We need a cover that closes the front of a servo motor and clamps its front bearing. Measure rearward from the end of the motor's pilot, which the cover may not pass.

The flange offers a 103 mm bore with a floor at 9; its mouth widens to 104.8 over the first 2.5 mm. Three M5 threads lie in the floor on an 88 mm circle, at 30°, 150° and 270°. Inside that, a 62 mm bore holds the bearing. A picked shim on the bearing's outer ring starts at 14.7; press only outside 55 mm diameter. A circlip 39 mm across turns behind 13.5. The shaft is 28 mm, growing to 30 at 11.3.

Thrust toward the cover reaches 228 N. The rim must keep water out, and some customers will want a lip seal on the shaft later. Volume: 20,000 a year.

Clamping the bearing needs a true ring, while most of the rest can stay as cast. So this is an A380 die casting with its rim, O-ring groove and clamping spigot turned.

The spigot is 61.92 mm in the 62 mm bore and ends at 14.7, touching the shim outside 55 mm. The rim is 102.8 mm, with a groove 2 wide and 1.1 deep. With the gap to the bore, a 1.5 mm cord has 1.2 mm of room and is squeezed by 20%. Ahead of it the rim drops to 102 mm, which leaves a channel at the mouth for sealant.

Twelve pockets, 4.5 mm deep between 4 mm ribs, and hollows behind them leave a web of 2.5 mm in place of a thick disc. The M5 heads sink 5.5 mm, below the face. Round the shaft, a 30 mm hole clears the collar by 1 mm, and a recess 9 mm deep, 46.5 mm at its mouth, can be bored out for a lip seal.

The part in CadQuery (millimetres):

```python
"""Front cover."""

import math
import cadquery as cq

STOCK = 0.5  # on die-cast faces that are machined
CORE_DRAFT = 3
CAST_R = 0.8  # corners of die castings
LEAD_IN = 0.5
SPIGOT_PLAY = 0.08  # off the diameter of the front cover's spigot
CLEARANCE_HOLE = {2.2: 2.4, 2.5: 2.7, 3: 3.4, 4: 4.5, 5: 5.5, 6: 6.6}
PILOT_H = 6
SEAL_GROOVE_W = 2
SEAL_GROOVE_H = 1.2
FRONT_BEARING, FRONT_BEARING_AT = (30, 62, 16), 9  # 6206
SHIM_T = 0.3
COVER_D = 102
COVER_T = 9
COVER_SEAT_D, COVER_LEAD_IN = 103, 2.5  # a 20 degree lead-in for the O-ring, filled with sealant afterwards
COVER_GROOVE = 5  # ISO 3601-2 gland with a full land on each side
POCKETS, POCKET_R, POCKET_H, POCKET_RIB, POCKET_CORNER, POCKET_DRAFT = 12, (26.5, 46.5), 4.5, 4, 3, 5
COVER_PCD, COVER_ANGLE, COVER_SINK_D, COVER_SINK_H, COVER_BOSS_R = 88, 30, 10, 5.5, 9.5
RECESS_D, RECESS_FLOOR_D, RECESS_H, SHAFT_HOLE_D = 46.5, 45, 9, 30  # room for the optional lip seal
COVER_WEB = 7
COVER_HUB = 11
COVER_L = PILOT_H + FRONT_BEARING_AT - SHIM_T
FRONT_LIP_D = 55


def around(radius, count):
    """Evenly spaced places on a circle, turned outward, the first in line with a screw."""
    return [
        cq.Location((0, 0, 0), (0, 0, 1), COVER_ANGLE + k * 360 / count) * cq.Location((radius, 0, 0))
        for k in range(count)
    ]


def sectors(radii, corner, ribs, rib_width, boss_r=0):
    """Pockets in a ring, parted by spokes and by round bosses."""
    sketch = (
        cq.Sketch()
        .push(around(0, 1))
        .circle(radii[1])
        .circle(radii[0], mode="s")
        .push(around(sum(radii) / 2, ribs))
        .rect(radii[1] - radii[0] + rib_width, rib_width, mode="s")
    )
    if boss_r:
        sketch = sketch.push(around(COVER_PCD / 2, 3)).circle(boss_r, mode="s")
    return sketch.reset().vertices().fillet(corner)


def drafted(sketch, height, angle, end_radius):
    """A sketch drawn up from z = 0, narrowing by the draft angle, with its far edges rounded."""
    return (
        cq.Workplane("XY")
        .placeSketch(sketch)
        .extrude(height, taper=angle)
        .faces(">Z")
        .edges()
        .fillet(end_radius)
    )


COVER_LAND_R = COVER_SEAT_D / 2 - 0.1
COVER_SPIGOT_R = (FRONT_BEARING[1] - SPIGOT_PLAY) / 2
GROOVE_R = COVER_SEAT_D / 2 - SEAL_GROOVE_H
LIP_R = FRONT_LIP_D / 2 - 0.4  # at the hub
LIP_END_R = FRONT_LIP_D / 2 - 0.4 * STOCK / (COVER_L + STOCK - COVER_HUB)

cover = (
    cq.Workplane("XZ")
    .polyline([
        (RECESS_D / 2, 0),
        (COVER_D / 2, 0),
        (COVER_D / 2, COVER_LEAD_IN),
        (COVER_LAND_R, COVER_LEAD_IN + 1),
        (COVER_LAND_R, COVER_GROOVE),
        (GROOVE_R, COVER_GROOVE),
        (GROOVE_R, COVER_GROOVE + SEAL_GROOVE_W),
        (COVER_LAND_R, COVER_GROOVE + SEAL_GROOVE_W),
        (COVER_LAND_R, COVER_T - LEAD_IN),
        (COVER_LAND_R - LEAD_IN, COVER_T),
        (COVER_SPIGOT_R, COVER_T),
        (COVER_SPIGOT_R, COVER_L - LEAD_IN),
        (COVER_SPIGOT_R - LEAD_IN, COVER_L),
        (LIP_END_R, COVER_L),
        (LIP_R, COVER_HUB),
        (SHAFT_HOLE_D / 2, COVER_HUB),
        (SHAFT_HOLE_D / 2, RECESS_H),
        (RECESS_FLOOR_D / 2, RECESS_H),
    ])
    .close()
    .revolve(360, (0, 0), (0, 1))
)
for edge_r, corner_r in ((RECESS_D / 2, 0.5), (LIP_R, 1), (RECESS_FLOOR_D / 2, CAST_R)):
    cover = cover.edges("%CIRCLE").filter(lambda e: abs(e.radius() - edge_r) < 1e-5).fillet(corner_r)

pockets = sectors(POCKET_R, POCKET_CORNER, POCKETS, POCKET_RIB, COVER_BOSS_R)
cover = cover.cut(drafted(pockets, POCKET_H, POCKET_DRAFT, 1.8))

back = COVER_T + STOCK
hollows = sectors((COVER_SPIGOT_R + 1, POCKET_R[1]), 2, 3, COVER_SINK_D)
cover = cover.cut(drafted(hollows, back - COVER_WEB, 2 * CORE_DRAFT, 1).mirror("XY").translate((0, 0, back)))

screws = cq.Workplane("XY").polarArray(COVER_PCD / 2, COVER_ANGLE, 360, 3)
cover = cover.cut(screws.circle(COVER_SINK_D / 2).extrude(COVER_SINK_H))
cover = cover.cut(screws.circle(CLEARANCE_HOLE[5] / 2).extrude(COVER_L))

result = cover
```
